Wanted: the barrel of the hydraulic cylinder that holds up a demolition robot's arm. One per machine, 60 a year. Measure z from the base pin's axis.

Working pressure is 180 bar, and the bore is 63. At the base, a plug with a 62.8 mm spigot, from z = 30 to 41, is welded to the barrel and must hold full pressure. At the other end a gland screws in: M67 x 1.5, with its flange against the barrel's end at z = 379. Its O-ring seals in the 63 bore between z = 357.5 and 361.5 and has to pass in without being cut.

The piston runs between these two. At full stroke it bears on the gland with 56.1 kN.

Two port blocks are welded on outside, over z = 49.5 and z = 350, 100° apart round the barrel. Each feeds oil through a 6 mm hole. Grit and knocks are normal.

I start from drawn S355 tube, because it welds well to base and ports. With a 5 mm wall the hoop stress is 18 x 63 / (2 x 5) = 113 MPa. The bore is honed for the piston's seal.

The barrel runs from z = 30 to 379. Its base end is bevelled through 4.5 of the 5 mm, so the weld goes through nearly the whole wall and the plug's spigot backs it.

At the gland's end the thread is 11 mm long, with a relief groove of 67.4 mm behind it. That groove is the weakest ring: 56,100 N on 617 mm² gives 91 MPa. The O-ring seals ahead of it, so the thinned wall carries no pressure.

A short taper, from 64.4 down to 63 mm between z = 364 and 362, leads the O-ring into the bore.

The two 6 mm port holes are drilled at z = 49.5 and 350. The piston's seal slides over the one at z = 350 on its way in, and a sharp inner edge there can cut it. So this edge is rounded to 0.5 mm, from inside the bore, before the piston goes in. Turning makes both ends true to each other.

CAD program (CadQuery, mm):

```python
"""Tube one."""

import math
import cadquery as cq

BORE, STROKE = 63, 270
RAM_WALL = 5
TUBE_START = 30
PISTON_BACK = 52
PISTON_LENGTH = 24
PISTON_FRONT = PISTON_BACK + PISTON_LENGTH
GLAND_SEAT = 19
GLAND_INSIDE = 33
PORT_AT = 49.5
PORT_EDGE_R = 0.5  # inner edge of the rod-side port's hole
LARGE_PORT_ROLL = (50, 50)


def polar(r, angle):
    return (r * math.cos(math.radians(angle)), r * math.sin(math.radians(angle)))


outside = BORE + 2 * RAM_WALL
gland_at = PISTON_FRONT + STROKE
# Place along the tube and angle round it of the base port and the rod-side port
ports = [(PORT_AT, LARGE_PORT_ROLL[0]), (gland_at + 4, -LARGE_PORT_ROLL[1])]

end, thread, seat = gland_at + GLAND_INSIDE, BORE + 4, gland_at + GLAND_SEAT
chamfer = RAM_WALL - 0.5
section = [
    (BORE / 2, TUBE_START),
    (outside / 2 - chamfer, TUBE_START),
    (outside / 2, TUBE_START + chamfer),
    (outside / 2, end),
    (thread / 2, end),
    (thread / 2, seat + 3),
    (thread / 2 + 0.2, seat + 3),
    (thread / 2 + 0.2, seat - 1),
    (BORE / 2 + 0.7, seat - 1),
    (BORE / 2, seat - 3),
]
part = cq.Workplane("XZ").polyline(section).close().revolve(360, (0, 0, 0), (0, 1, 0))

for z, angle in ports:
    plane = cq.Plane(origin=(0, 0, z), xDir=(0, 0, 1), normal=(*polar(1, 180 + angle), 0))
    part = part.cut(cq.Workplane(plane).circle(6 / 2).extrude(BORE))

# The piston's seal slides over the rod-side port's hole on its way in, so the hole's edge in the bore is rounded
rod_port, rod_angle = ports[1]
port_edge = (*polar(BORE / 2, 180 + rod_angle), rod_port)
part = part.edges(cq.selectors.NearestToPointSelector(port_edge)).fillet(PORT_EDGE_R)

result = part
```
